- Job: keep liquid spilt on a machine's deck out of four holes that lead down to a weigh cell.
- Datum: a point on the deck's top face. The deck is 8 mm stainless plate.
- Holes, each 18 mm: at (−22, −30), (22, −30), (0, 30) and (25, 0) mm. Studs with 20 mm collars rise through the first three, a 7 mm lead through the fourth.
- Above: a 96 × 150 mm plate, centred on the datum, its underside 65 mm up. It belongs to the scale and can be set 3 mm lower. The lead leaves sideways with its underside 44 mm up.
- Nothing on the scale's side may ever touch this part.
- Load: none beyond a wiping cloth. Damp cloth and mild detergent, indoors.
- 60 a year.

A closed wall round all four holes does the job, and the scale's own plate serves as its roof. Rectangular stainless tube, 80 × 100 × 2 mm, is already that wall, so it only needs sawing to length. It is welded to the deck all round, which leaves no joint to seal and suits a stainless deck.

The inside is 76 × 96 mm. That leaves 4 mm beside the lead's hole and 6 mm beside the stud collars. The roof overhangs the outside by 8 mm on the long sides and 25 mm at the ends, so drips fall outside.

The height is 35 mm. This stays 9 mm below the lead and 30 mm below the plate, or 27 mm with the scale set low, so the weighing is never disturbed. The tube's 4 mm corners are easy to wipe.

CAD program (FreeCAD, mm):

```python
"""Scale curb. Welded round the studs' and the lead's holes, under the weigh support as its roof: what is spilt on the deck stays out."""

import FreeCAD as App
import Part
from FreeCAD import Vector

CURB, CURB_T, CURB_R = (80, 100, 35), 2, 4


def block(u0, u1, v0, v1, height, radius):
    """A box on the XY plane with rounded upright edges."""
    box = Part.makeBox(u1 - u0, v1 - v0, height, Vector(u0, v0, 0))
    upright = [e for e in box.Edges if abs(e.CenterOfMass.z - height / 2) < 1e-6]
    return box.makeFillet(radius, upright)


x, y = CURB[0] / 2, CURB[1] / 2
curb = block(-x, x, -y, y, CURB[2], CURB_R)
curb = curb.cut(block(CURB_T - x, x - CURB_T, CURB_T - y, y - CURB_T, CURB[2], CURB_R - CURB_T))

result = curb
Part.show(result)
```
